- Job: carry one wheel and its drive behind a 1.5 mm side wall, and pass their loads to two upright corner posts.
- Datum: y rearward from the box's middle, z above ground.
- Post edges at y ±228.5.
- Wheel axle: four M8 screws, y 150 and 202, z 85 and 165; 95 N m bending at peak.
- Drive: four M6 screws at (−133.1, 365.0), (−66.0, 329.3), (−176.7, 285.1), (−107.8, 248.5); chain pull 550 N, 89 mm outside the wall.
- Chain idler: four M6 screws, y 80 and 136, z 290.3 and 348.3.
- A key must reach four screws on a 56 mm circle round (−115, 318), the lowest 28° forward of straight down.
- 4 mm locating pins through the wall at (176, 165) and (−150, 250).
- Keep clear of an M20 socket nut at (−110, 135).
- Dry indoor use; one a year; every kilogram counts.

Twelve screws and two posts have to be tied together, so the plate is a set of strips joining those points. I cut it from 6 mm S235. That thickness gives the M6 screws one diameter of thread, tapped straight into the plate. It is too thin for M8, so those four places get 10.5 mm holes for weld nuts.

The outline spans the full 457 mm between the posts from z 225 to 270, then steps down at the rear to the axle screws. That leaves the socket nut free. Uncut, this outline would weigh 4.2 kg. Five windows and the key opening bring it to about 2.7 kg. Their corners have 10 mm radii, to avoid sharp notches.

The key opening is a square with an 80 mm diagonal, turned so that its corners lie over the four screws. The pin holes are drilled to 4 mm. The plate is then welded to posts and wall.

The part in FreeCAD (millimetres):

```python
"""Left backing plate, drawn lying flat: x is the brief's y, y is its z above ground, and the thickness runs from the wall's inner face into the box."""

import math
import FreeCAD as App
import Part
from FreeCAD import Vector


def polar(radius, angle):
    return Vector(radius * math.cos(math.radians(angle)), radius * math.sin(math.radians(angle)), 0)


def ring(diameter, count, start=0):
    """Points on a bolt circle."""
    return [polar(diameter / 2, start + k * 360 / count) for k in range(count)]


def grid(xs, ys):
    return [Vector(x, y, 0) for x in xs for y in ys]


def both(size):
    return -size / 2, size / 2


def heading(vector):
    return math.degrees(math.atan2(vector.y, vector.x))


BOX = 500
WALL_T = 1.5
HALF = BOX / 2
INSIDE = HALF - WALL_T
ANGLE = 20
RAIL_L = 2 * (INSIDE - ANGLE)
LOCATOR_D = 4
WELD_NUT_PILOT = 10.5
BACKING_T, BACKING_R = 6, 10  # plates inside the side walls
LEFT_BACKING = [(-RAIL_L / 2, 225), (40, 225), (130, 68), (RAIL_L / 2, 68), (RAIL_L / 2, 270), (155, 380), (-RAIL_L / 2, 380)]
LEFT_WINDOWS = [[(-50, 245), (60, 245), (60, 360), (-50, 360)], [(68, 255), (106, 188), (208, 188), (208, 255)], [(-208, 303), (-165, 303), (-152, 360), (-208, 360)],
                [(120, 150), (148, 100), (208, 100), (208, 150)], [(152, 272), (205, 272), (152, 352)]]
BACKING_PINS = [Vector(176, 165, 0), Vector(-150, 250, 0)]
WHEEL_D = 250
AXLE = Vector(230, WHEEL_D / 2, 0)  # y, z
AXLE_SCREWS = grid((150, 202), [AXLE.y + z for z in both(80)])
WHEEL_TEETH = 54
PITCH = 12.7
DRIVE_TEETH = 30
IDLER_TEETH = 21
LINKS = 108
KEY_WINDOW = ring(80, 4)
DRIVE_LEAN = 28  # of the line from reducer to motor, forward from plumb
CASE_SCREWS = grid([-33], both(76)) + grid([58], both(78))
LEFT_REDUCER, IDLER_Y = Vector(-115, 318, 0), 108
IDLER_SLOTS = grid(both(56), (0, -58))


def pitch_radius(teeth):
    return PITCH / 2 / math.sin(math.pi / teeth)


def chain_course(wheels):
    """For each of the (centre, teeth), taken anticlockwise: the angle at which the chain meets it, the pitches wrapped on it, and the pitches in the run that leaves it."""
    leaves, runs = [], []
    for (a, n), (b, m) in zip(wheels, wheels[1:] + wheels[:1]):
        step = pitch_radius(n) - pitch_radius(m)
        length = (b - a).Length
        leaves.append(heading(b - a) - math.degrees(math.acos(step / length)))
        runs.append(math.sqrt(length**2 - step**2) / PITCH)
    return [(leaves[k - 1], (leaves[k] - leaves[k - 1]) % 360 / 360 * n, runs[k]) for k, (_, n) in enumerate(wheels)]


def tensioned(wheels_at, slack, tight, links):
    """The wheels, with the adjustable one slid from slack toward tight until the chain is taut."""
    for _ in range(40):
        middle = (slack + tight) / 2
        if sum(wrap + run for _, wrap, run in chain_course(wheels_at(middle))) < links:
            slack = middle
        else:
            tight = middle
    return wheels_at(middle)


CHAIN_WHEELS = tensioned(lambda z: [(AXLE, WHEEL_TEETH), (Vector(IDLER_Y, z, 0), IDLER_TEETH), (LEFT_REDUCER, DRIVE_TEETH)], 310, 370, LINKS)
IDLER = CHAIN_WHEELS[1][0]


def on_drive(point):
    """A point of the drive, which faces outward through the left wall, in the plate's frame."""
    turn = math.radians(270 - DRIVE_LEAN)
    c, s = math.cos(turn), math.sin(turn)
    return LEFT_REDUCER + Vector(point.x * c + point.y * s, point.x * s - point.y * c, 0)


LEFT_DRIVE_SCREWS, BACKING_KEY_WINDOW = [[on_drive(p) for p in points] for points in (CASE_SCREWS, KEY_WINDOW)]
IDLER_SCREWS = [IDLER + p for p in IDLER_SLOTS]
WALL_SCREWS = {6: LEFT_DRIVE_SCREWS + IDLER_SCREWS, 8: AXLE_SCREWS}
outline = LEFT_BACKING
windows = [*LEFT_WINDOWS, BACKING_KEY_WINDOW[::-1]]


def prism(corners):
    points = [Vector(*corner) for corner in corners]
    return Part.Face(Part.makePolygon(points + points[:1])).extrude(Vector(0, 0, BACKING_T))


cutters = []
for corners in windows:
    window = prism(corners)
    uprights = [e for e in window.Edges if e.BoundBox.ZLength > BACKING_T / 2]
    cutters.append(window.makeFillet(BACKING_R, uprights))
for thread, points in WALL_SCREWS.items():
    for p in points:
        cutters.append(Part.makeCylinder((WELD_NUT_PILOT if thread == 8 else thread) / 2, BACKING_T, p))
for p in BACKING_PINS:
    cutters.append(Part.makeCylinder(LOCATOR_D / 2, BACKING_T, p))

plate = prism(outline).cut(cutters)

result = plate
Part.show(result)
```
